- Forked link of a small walking robot, used at the hip and above the elbow. It hangs from the link above and straddles a servo that swings inside it.
- Datum: the joint's axis. Horn face and bearing flange stand 51.5 mm apart across the fork; allow 0.5 mm of play.
- One side bolts to a horn with four M3 threads on a 14 mm circle. The other carries a flanged bearing, 8 mm outside, flange inward. It must slide, so that the horn alone locates the link.
- At the hip, the swinging servo's carrier reaches 42 mm from the axis, straight at the link above. Screw ends stand 3 mm into the fork there.
- The link above has an 8 mm bore and four M3 holes on a 14 mm circle.
- At the hip, a cable tie 2.5 mm wide and 1 mm thick holds the leg's leads to the outer arm, through a hole 36 mm from the axis.
- Stall torque 1.47 N m, all through the horn's side.
- Indoors. 8,000 a year.

A fork in one piece is a strip bent twice, so I make a U from 2 mm 5052-H32, 25 mm wide and 52 mm inside. The axis sits 52 mm from the base's outer face. That puts the base's inner face at 50 mm, and the 42 mm sweep clears the screw ends by 5 mm.

Both arms are alike, so the bracket has no left or right. Each has an 8.02 mm bore, reamed for the bearing to slide in, with a 0.3 mm lead-in on the inner face where the bearing enters. Four M3 clearance holes round it suit the horn. The arms end in a half round about the axis. In each, a 3.2 mm hole 36 mm from the axis lets the cable tie through.

Torque leaves the horn's arm by twisting the base. At the small hole beside the bend 21.8 mm of width is left: 3 x 1,470 / (21.8 x 4) = 51 MPa of shear, about half of what the sheet bears. A progressive die pays at this volume, with reaming in line.

The part in CadQuery (millimetres):

```python
"""Long U. The base's outer face lies on z = 0, and the arms rise to the joint's axis, which runs along y at z = 52. On the robot the arms hang down."""

from math import cos, radians, sin
import cadquery as cq

T = 2
BEND_R = 2  # one thickness, so that 5052-H32 bends without cracks
BEND_OUT = BEND_R + T
STRAP = 25  # width of the strip that is bent
BORE = 8
BOLT_CIRCLE = 14
M3_HOLE = 3.2
M2_HOLE = 2.2
U_SPAN = 56
U_BASE_HOLES = 18.6
U_ARM_HOLES = (19, 36)  # from the axis
LONG_U = 52
BEARING_SEAT = 8.02  # reamed, a slip fit
SEAT_LEAD_IN = 0.3  # on the arms' inner faces


def ring(x, y, d=M3_HOLE, start=0):
    return [(x + BOLT_CIRCLE / 2 * cos(radians(a)), y + BOLT_CIRCLE / 2 * sin(radians(a)), d) for a in range(start, start + 360, 90)]


def pattern(x, y, start=0, bore=BORE):
    return [(x, y, bore), *ring(x, y, start=start)]


def arm_holes(reach):
    return pattern(0, reach, bore=BEARING_SEAT) + ring(0, reach, M2_HOLE, 45) + [(0, reach - far, M3_HOLE) for far in U_ARM_HOLES if far < reach]


U_HOLES = pattern(0, 0) + [(0, k * U_BASE_HOLES, M3_HOLE) for k in (-1, 1)]


def holes(spots, plane="XY"):
    sketch = cq.Workplane(plane)
    for x, y, d in spots:
        sketch = sketch.moveTo(x, y).circle(d / 2)
    return sketch


def round_leg(reach, plane):
    """The outline of a leg that ends in a half round about its pattern."""
    return (
        cq.Workplane(plane)
        .moveTo(-STRAP / 2, 0)
        .lineTo(STRAP / 2, 0)
        .lineTo(STRAP / 2, reach)
        .threePointArc((0, reach + STRAP / 2), (-STRAP / 2, reach))
        .close()
    )


# The space between the arms
inside = (
    cq.Workplane("XY", origin=(0, 0, T))
    .box(2 * STRAP, U_SPAN - 2 * T, LONG_U + STRAP, centered=(True, True, False))
    .edges("|X and <Z")
    .fillet(BEND_R)
)

bracket = (
    round_leg(LONG_U, "XZ")
    .extrude(U_SPAN / 2, both=True)
    .edges("|X and <Z")
    .fillet(BEND_OUT)
    .cut(inside)
    .cut(holes(arm_holes(LONG_U), "XZ").extrude(U_SPAN, both=True))
    .cut(holes(U_HOLES).extrude(T))
)

# Lead-in of the bearing seats
inner_y = U_SPAN / 2 - T + 0.1
seat = BEARING_SEAT / 2 + 0.5
bracket = bracket.edges(
    cq.selectors.BoxSelector((-seat, -inner_y, LONG_U - seat), (seat, inner_y, LONG_U + seat), boundingbox=True)
).chamfer(SEAT_LEAD_IN)

result = bracket
```
